The thickest segment of a robot thumb needs its skin, in two halves that meet at mid-width; this is the left one. Datum: the base hinge at mid-width; up is towards the tip, front is the gripping side, and left is as seen from the front.

The metal core reaches 8.7 mm to the left, its cheeks 10.3 mm. It holds two 8 mm motors, slanted 20° and 17°. Hinge pins of 3 mm stick out at 0 and 52 mm up. The core has an M2 thread 31.5 mm up and 6.8 mm behind, opening at its 8.7 mm face. A small circuit board lies on its front, 6.3 mm forward, and stands 2 mm high with its plugs; foam glued into the shell, squeezed to 0.9 mm, holds them in. Below, a round guard of 15.3 mm radius turns about the base hinge through 50°. Above, the next segment's tongue, 15.4 mm wide, turns 70° and stays within 20.5 mm of its hinge. Dry labs, the odd knock, 100 a year.

The inside has to follow two motors that slant in different directions, and both ends are hollowed out for moving neighbours. All of this opens towards mid-width, so a plain two-part mould could make it once its walls had draft, but 100 a year wouldn't repay one. It is printed in PA12 powder and painted white.

The cavity is the core's shape with 0.2 mm of room. Over the cheeks the wall is 1.4 mm, and 1.8 mm where a side panel is raised by 0.4 mm. In front, a pocket 2.9 mm deep takes the board, its plugs and the foam.

The lower end is cut to a 15.9 mm radius for the guard. The upper end is a fork, 16.2 mm wide over both halves, in which the tongue turns with 0.4 mm to spare on each side.

The hinge pins pass through 3.3 mm holes and locate the shell, so one M2 screw is enough. Its head sits in a 6 mm recess, with 1.3 mm of nylon under it. The shell stops 0.3 mm short of mid-width, 8.4 mm from the inner face that rests on the core. Powder printing can be 0.2 mm out and paint can add 0.1 mm. With a gap of only 0.05 mm this half could therefore reach 0.25 mm past mid-width, and the two halves could meet first and hold each other off the core. The right half's designer is asked to stop 0.3 mm short as well, which makes the seam 0.6 mm wide.

The model, in FreeCAD:

```python
"""Thumb base shell left."""

import math

import FreeCAD as App
import Part
from FreeCAD import Vector

THUMB_BASE = 52
ROOM = 0.2  # between a core and its printed shell
GAP = 0.4  # between printed pieces that move
SEAM = 0.6  # between two halves of a shell: each may be printed 0.2 too long, and carry 0.1 of paint
CORNER = 2.1  # inside corners of milled pieces
FAR = 300  # reach of a cut that goes right through
PIN = 3
MOTOR_D = 8
MOTOR_L = 26.5
CLEARANCES = {1.6: 1.8, 2: 2.4, 2.5: 2.9, 3: 3.4}
MODULE = 0.6
WORM_PITCH_D = 4
WORM_HELIX = math.degrees(math.asin(MODULE / WORM_PITCH_D))
AXIAL_MODULE = MODULE / math.cos(math.radians(WORM_HELIX))
WORM_SEAT = 5.3
MOTOR_FACE = 10
MOUTH = 6.9
CAGE = {"d": 6.6, "foot": 4.6, "end": 4.6}  # foot: back from the mesh to its thick end
MOTOR_BACK = MOTOR_FACE + MOTOR_L
TEETH = 20
BASE_TEETH = 28
CENTRES = (TEETH * AXIAL_MODULE + WORM_PITCH_D) / 2
BASE_CENTRES = (BASE_TEETH * AXIAL_MODULE + WORM_PITCH_D) / 2
BARREL_R = 4.7
HUB_R = 4.3
LINK_ARM = 4
THUMB_LINK_ANGLE = -45
BASE_MOTOR_Y, BASE_MOTOR_SLANT, BASE_MOTOR_BACK = -5.3, 20, 0.8
MIDDLE_MOTOR_Y, MIDDLE_MOTOR_SLANT = 3.5, 17
THUMB_CHEEK = (8.7, 10.3)
GUARD_R = 15.3
BASE_FACE = 6.3
BASE_SCREW = (-6.8, 31.5)
BASE_SCREW_SEAT = 10
DIGIT = {"room": 2.9}  # the room under the shell for the board at which a digit's leads meet, and its plugs
BASE_ROWS = [
    (-7, -14, 14, 11.4, 3.3, 3),
    (3, -15, 15, 12.1, 3.3, 2.8),
    (14, -15.3, 15.5, 12.8, 3.3, 2.6),
    (30, -15.3, 16.2, 12.8, 3.1, 2.7),
    (42, -15.2, 17, 12.8, 3.1, 3),
    (52, -14.4, 17.6, 12.7, 2.9, 3),
    (58, -13.4, 17.6, 12.2, 2.7, 3),
    (64, -12.5, 17.6, 10.6, 2.7, 3),
]
BASE_NOTCH = [(8.5, 6.5), (3.9, 11.5, 2), (3.9, 16, 2), (13.5, 24), (20, 24), (20, 6.5)]
BASE_NOTCH_RIM = 11.1  # where the bevel round it begins, across the thumb
BASE_OUTLINE = [
    (-18, 17), (-11, 6.5), (-4, -6.5, 5), (6.5, -4, 5),
    (*BASE_NOTCH[0], 1.5), *BASE_NOTCH[1:3], (*BASE_NOTCH[3], 1),
    (14.3, 27.5), (20, 27.5), (20, 42), (16.3, 43), (15.6, 54.5, 8), (6, 63.5, 10),
    (-7, 60.5, 9), (-12.4, 51, 6), (-12.2, 45.5), (-18, 45.5),
]
BASE_PANEL = [(-8.6, 0.5, 7), (6, 0.5, 3.5), (6, 32, 20), (9, 64, 3.5), (-5, 64, 3.5), (-5, 50, 10), (-8.6, 44, 12)]
PANEL_STEP, PANEL_RAMP = 0.4, 76  # ramp: of the blend round it, in degrees
BASE_HALF = 12.3
THUMB_TONGUE = 7.7


def polar(r, angle, u=0.0, v=0.0):
    return u + r * math.cos(math.radians(angle)), v + r * math.sin(math.radians(angle))


def outline(corners):
    """A face through corners (u, v), or (u, v, radius) where they are rounded."""
    spots, ends = [Vector(*c[:2]) for c in corners], []
    for k, (c, p) in enumerate(zip(corners, spots)):
        a = (spots[k - 1] - p).normalize()
        b = (spots[(k + 1) % len(spots)] - p).normalize()
        half = math.acos(max(-1, min(1, a.dot(b)))) / 2
        r = c[2] if len(c) > 2 else 0
        if r:
            middle = p + (a + b).normalize() * (r / math.sin(half) - r)
            ends.append((p + a * (r / math.tan(half)), middle, p + b * (r / math.tan(half))))
        else:
            ends.append((p, p, p))
    return joined(ends)


def grown(corners, d):
    """The corners of the outline that lies d outside; a negative d is inside."""
    spots, moved = [Vector(*c[:2]) for c in corners], []
    turn = sum(p.x * q.y - p.y * q.x for p, q in zip(spots, spots[1:] + spots[:1]))
    for k, (c, p) in enumerate(zip(corners, spots)):
        a = (spots[k - 1] - p).normalize()
        b = (spots[(k + 1) % len(spots)] - p).normalize()
        half = math.acos(max(-1, min(1, a.dot(b)))) / 2
        swell = d if turn * b.cross(a).z > 0 else -d  # inside corners shrink as the outline grows
        q = p - (a + b).normalize() * (swell / math.sin(half))
        moved.append((q.x, q.y, c[2] + swell) if len(c) > 2 else (q.x, q.y))
    return moved


def belt(wheels, grow=0.0):
    """The face inside a belt that runs anticlockwise round wheels (u, v, radius); a negative radius is a hollow."""
    wheels, normals, ends = [(Vector(u, v, 0), r + grow) for u, v, r in wheels], [], []
    for (p, r), (q, s) in zip(wheels, wheels[1:] + wheels[:1]):
        way = q - p
        normals.append(math.degrees(math.atan2(way.y, way.x) - math.acos((r - s) / way.Length)))
    for k, (p, r) in enumerate(wheels):
        sweep = (normals[k] - normals[k - 1]) % 360 - 360 * (r < 0)
        ends.append([p + Vector(*polar(r, normals[k - 1] + sweep * t)) for t in (0, 0.5, 1)])
    return joined(ends)


def joined(arcs):
    edges = []
    for (a, mid, b), (following, _, _) in zip(arcs, arcs[1:] + arcs[:1]):
        if (a - b).Length > 1e-6:
            edges.append(Part.Arc(a, mid, b).toShape())
        if (following - b).Length > 1e-6:
            edges.append(Part.LineSegment(b, following).toShape())
    return Part.Face(Part.Wire(edges))


def webbed(faces, r):
    """The faces as one, with their inside corners rounded."""
    plates = [face.extrude(Vector(0, 0, -1)) for face in faces]
    plate = plates[0].multiFuse(plates[1:]).removeSplitter()
    top = max(plate.Faces, key=lambda face: face.CenterOfMass.z)
    return Part.Face(top.OuterWire).makeOffset2D(r).makeOffset2D(-r)


def upright(sketch, y):
    """Turns a sketch into x and z, at that y."""
    return sketch.rotated(Vector(0, 0, 0), Vector(1, 0, 0), 90).translated(Vector(0, y, 0))


def pad(sketch, depth):
    """From the middle of the thumb out to the left."""
    return upright(sketch, -depth).extrude(Vector(0, depth, 0))


def tapered(corners, start, end, taper):
    """The outline lies at start; its walls lean in by that angle."""
    inset = abs(end - start) * math.tan(math.radians(taper))
    near = upright(outline(corners), start).OuterWire
    far = upright(outline(grown(corners, -inset)), end).OuterWire
    return Part.makeLoft([near, far], True, True)


def eased(rows, count):
    """Rows at even steps along the skin, on curves that pass through the given ones without overshooting."""
    steps = [math.hypot(b[0] - a[0], max(abs(v - u) for u, v in zip(a[1:4], b[1:4]))) for a, b in zip(rows, rows[1:])]
    return [blend(rows, steps, i * sum(steps) / (count - 1)) for i in range(count)]


def blend(rows, steps, s):
    rates = [[(v - u) / h for u, v in zip(a, b)] for a, b, h in zip(rows, rows[1:], steps)]
    slopes = [
        rates[0],
        *([2 * p * q / (p + q) if p * q > 0 else 0 for p, q in zip(a, b)] for a, b in zip(rates, rates[1:])),
        rates[-1],
    ]
    k = 0
    while k < len(steps) - 1 and s > steps[k]:
        s, k = s - steps[k], k + 1
    t, h = s / steps[k], steps[k]
    return [
        (1 + 2 * t) * (1 - t) ** 2 * a + t * (1 - t) ** 2 * h * p + t * t * (3 - 2 * t) * b + t * t * (t - 1) * h * q
        for a, b, p, q in zip(rows[k], rows[k + 1], slopes[k], slopes[k + 1])
    ]


def rounded(angle, n):
    """The point of a unit superellipse of fullness n in that direction."""
    u, v = polar(1, angle)
    r = (abs(u) ** n + abs(v) ** n) ** (-1 / n)
    return r * u, r * v


def ring_of(points):
    curve = Part.BSplineCurve()
    curve.interpolate(
        Points=[Vector(*p) for p in points],
        PeriodicFlag=True,
        Parameters=[float(i) for i in range(len(points) + 1)],
    )
    return Part.Wire([curve.toShape()])


def limb(rows, count=14):
    """A smooth segment through its rows."""
    rings = []
    for z, back, front, half, n_back, n_front in eased(rows, count):
        units = [rounded(a, n_front if math.cos(math.radians(a)) > 0 else n_back) for a in range(27, 387, 18)]
        rings.append(ring_of([(u * (front if u > 0 else -back), v * half, z) for u, v in units]))
    return Part.makeLoft(rings, True, False, False, 8)


BASE_MOTOR = App.Placement(
    Vector(0, BASE_MOTOR_Y, 0), App.Rotation(Vector(0, 1, 0), BASE_MOTOR_SLANT)
) * App.Placement(Vector(-BASE_CENTRES, 0, BASE_MOTOR_BACK), App.Rotation(Vector(1, 0, 0), 180))
THUMB_MOTOR = App.Placement(
    Vector(0, MIDDLE_MOTOR_Y, THUMB_BASE), App.Rotation(Vector(0, 1, 0), -MIDDLE_MOTOR_SLANT)
) * App.Placement(Vector(-CENTRES, 0, 0), App.Rotation())
THUMB_LINK_PIVOT = polar(LINK_ARM, THUMB_LINK_ANGLE)


def on_motor(motor, u, back):
    """x and z of the point that lies u beside a motor's axis, so far back from the mesh, where its worm meets the wheel."""
    p = motor.multVec(Vector(u, 0, -back))
    return round(p.x, 4), round(p.z, 4)


def base_body(grow=0.0):
    """Side outline of the thumb's base core, round its two crossed motors."""
    low, high, face = BARREL_R - 1, CAGE["foot"] + 1, BASE_FACE - 1
    return belt([
        (*on_motor(BASE_MOTOR, -low, high), 1),
        (*on_motor(BASE_MOTOR, low, high), 1),
        (face, 18, 1),
        (face, 36.5, 1),
        (2.4, 47, 1),
        (*on_motor(THUMB_MOTOR, -low, high), 1),
        (-14.5, 27, -5),
    ], grow)


def base_cheek(grow=0.0):
    """Ears at the base joint and at the middle joint, which a strip over the base motor joins on the left."""
    ears = [
        belt([(0, 0, HUB_R), (0.5, 16, 3.2), (-4.2, 16, 3.2)], grow),
        belt([
            (0, THUMB_BASE, HUB_R),
            (*on_motor(THUMB_MOTOR, 0, 14), 2.4),
            (1.5, 37.5, 2),
            (THUMB_LINK_PIVOT[0], THUMB_BASE + THUMB_LINK_PIVOT[1], 2.2),
        ], grow),
    ]
    strip = belt([
        (*on_motor(BASE_MOTOR, 0, WORM_SEAT + 1), 2.9),
        (*on_motor(BASE_MOTOR, 0, MOTOR_BACK - 1), 2.9),
    ], grow)
    return webbed([strip, *ears], CORNER - grow)


# the left half, with a raised side panel, which fades into the body at its ends
slab = Part.makeBox(
    2 * FAR, BASE_HALF - PANEL_STEP - SEAM / 2, 2 * FAR, Vector(-FAR, PANEL_STEP - BASE_HALF, -FAR)
)
panel = tapered(BASE_PANEL, 1.5 * PANEL_STEP - BASE_HALF, -BASE_HALF, PANEL_RAMP)
shell = slab.fuse(panel).common(limb(BASE_ROWS)).common(pad(outline(BASE_OUTLINE), 2 * BASE_HALF))

pockets = [tapered(BASE_NOTCH, -BASE_NOTCH_RIM, -(BASE_HALF + 1), -45)]

# forks for the next segment and for the guard
fork = outline([
    (-20, 44.5), (-11, 44.5), (-11, 42), (4, 33),
    polar(20.6, -66, 0, THUMB_BASE),
    (*polar(21.8, -47, 0, THUMB_BASE), 18),
    polar(20.6, -28, 0, THUMB_BASE),
    (25, 70), (-20, 70),
])
pockets.append(pad(fork, THUMB_TONGUE + GAP))
pockets.append(pad(belt([(0, 0, GUARD_R + 0.6), (9, 16, 6)]), THUMB_CHEEK[0]))

# room for the core
pockets.append(pad(base_body(ROOM), THUMB_CHEEK[0]))
pockets.append(pad(base_cheek(ROOM), THUMB_CHEEK[1] + ROOM))
pockets.append(Part.makeCylinder(8, THUMB_CHEEK[0], Vector(0, -THUMB_CHEEK[0], THUMB_BASE), Vector(0, 1, 0)))
for motor, seam in ((BASE_MOTOR, BASE_MOTOR_Y), (THUMB_MOTOR, -MIDDLE_MOTOR_Y)):
    for d, end in ((MOTOR_D, -CAGE["foot"]), (CAGE["d"], CAGE["end"])):
        slot = belt([(0, 0, d / 2 + ROOM), (0, seam, d / 2 + ROOM)]).translated(Vector(0, 0, -MOUTH))
        pockets.append(slot.extrude(Vector(0, 0, end + ROOM + MOUTH)).transformed(motor.toMatrix()))

# room for the digit boards
board = outline([
    (5, 17), (BASE_FACE + DIGIT["room"], 17), (BASE_FACE + DIGIT["room"], 36), (5.8, 48), (3, 47),
])
pockets.append(pad(board, THUMB_CHEEK[0]))

for z in (0, THUMB_BASE):
    pockets.append(Part.makeCylinder((PIN + 0.3) / 2, 2 * FAR, Vector(0, -FAR, z), Vector(0, 1, 0)))

for pocket in pockets:
    shell = shell.cut(pocket)
shell = shell.removeSplitter()

# screw hole, and the seat of its head with a lead-in chamfer
x, z = BASE_SCREW
shell = shell.cut(Part.makeCylinder(CLEARANCES[2] / 2, FAR, Vector(x, -FAR, z), Vector(0, 1, 0)))
mouth, lead, head_r = -(BASE_HALF + 0.1), 0.9, 3
profile = Part.makePolygon([
    Vector(x, mouth, z),
    Vector(x + head_r + lead, mouth, z),
    Vector(x + head_r, mouth + lead, z),
    Vector(x + head_r, -BASE_SCREW_SEAT, z),
    Vector(x, -BASE_SCREW_SEAT, z),
    Vector(x, mouth, z),
])
shell = shell.cut(Part.Face(profile).revolve(Vector(x, 0, z), Vector(0, 1, 0), 360))

result = shell
Part.show(result)
```
